Technicians reach the power electronics of a mobile medical robot through an opening in its side shell, and this cover closes it, flush with the 3 mm plastic. The opening is 325 × 554 mm with 10 mm corners; from its centre, four M4 threaded pillars stand at ±152.5 mm across and ±255 mm up and down, ending level with the shell's inner face. The cover must be earthed by a lead that arrives near its lower edge, and a 250 N push in the middle must not press it on the power supplies 22 mm behind it; cable loops come to about 10 mm, and 200 covers are made a year.

A flat sheet needs no tool, so I laser cut the hatch from 3 mm aluminium, the same thickness as the shell. At 323 × 552 mm with 9 mm corners it leaves a 1 mm gap all round.

The M4 screws pass through 5.5 mm holes. That gives 0.75 mm each way for long pillars that never stand quite true, and the 7.6 mm heads still cover the holes. A 4 mm hole near the lower edge takes a clinched earth stud, with the paint masked round it.

As a strip between its end screws, the sheet bends about 14 mm under 250 N, and somewhat more because it also bends across its width. It stays clear of the power supplies but can reach the cable loops, so these have to be tied lower. That is the price of a flush 3 mm sheet without ribs. The edges are broken by 0.3 mm, since hands lift it out.

CAD program (build123d, mm):

```python
"""Hatch. Lies flush in the right shell; the tray with the power electronics comes out through its opening.

The opening's centre is at x = 12.5, y = 515; y points up, and z = 3 is the outer face.
The edges are drawn square, and broken by 0.3 after cutting."""

from build123d import *

CLEAR = {3: 3.4, 4: 4.5, 5: 5.5, 6: 6.6, 8: 9}
SHELL = 3
POST_Y = (-140, 165)
TRAY_SIZE = (321, 550)
TRAY_HOLES = (260, 770)
HATCH_CORNER = 8
HATCH_EARTH_AT = (60, 256)
CUT = Mode.SUBTRACT


def outline(*points):
    """A flat face through (x, y) or (x, y, corner radius)."""
    face = Face(Wire.make_polygon([p[:2] for p in points]))
    for x, y, r in (p for p in points if len(p) > 2):
        face = face.fillet_2d(r, [face.vertices().sort_by_distance((x, y, 0))[0]])
    return face if face.normal_at().Z > 0 else -face


def section(*points):
    """Half the section of a round piece through (diameter, z), with a chamfer as third size, or a radius as fourth."""
    flat = []
    for before, p, after in zip(points[-1:] + points[:-1], points, points[1:] + points[:1]):
        a, b, c = (Vector(q[0] / 2, q[1]) for q in (before, p, after))
        flat += [(v.X, v.Y) for v in (b + (n - b).normalized() * p[2] for n in (a, c))] if len(p) == 3 else [(b.X, b.Y, *p[3:])]
    return Plane.XZ * outline(*flat)


def turned(*points):
    return Solid.revolve(section(*points), 360, Axis.Z)


def drill(d, depth, places, z=0, frame=Location(), sink=0):
    """Holes that go down from z at these places of the frame; sink is the diameter of a 90 degree countersink."""
    mouth = [(sink + 2, z + 1), (d, z - (sink - d) / 2)] if sink else [(d, z)]
    hole = turned((0, mouth[0][1]), *mouth, (d, z - depth), (0, z - depth))
    add([frame * Pos(*p) * hole for p in places], mode=CUT)


def rounded(w, h, r):
    return outline((-w / 2, -h / 2, r), (w / 2, -h / 2, r), (w / 2, h / 2, r), (-w / 2, h / 2, r))


TRAY_SCREWS = [(y, z) for y in POST_Y for z in TRAY_HOLES]


def tray_outline(more=0):
    return Pos(sum(POST_Y) / 2, sum(TRAY_HOLES) / 2) * rounded(TRAY_SIZE[0] + 2 * more, TRAY_SIZE[1] + 2 * more, HATCH_CORNER + more)


with BuildPart() as part:
    extrude(tray_outline(1), SHELL)
    drill(CLEAR[5], SHELL, TRAY_SCREWS, SHELL)
    drill(4, SHELL, [HATCH_EARTH_AT], SHELL)

result = part.part
```
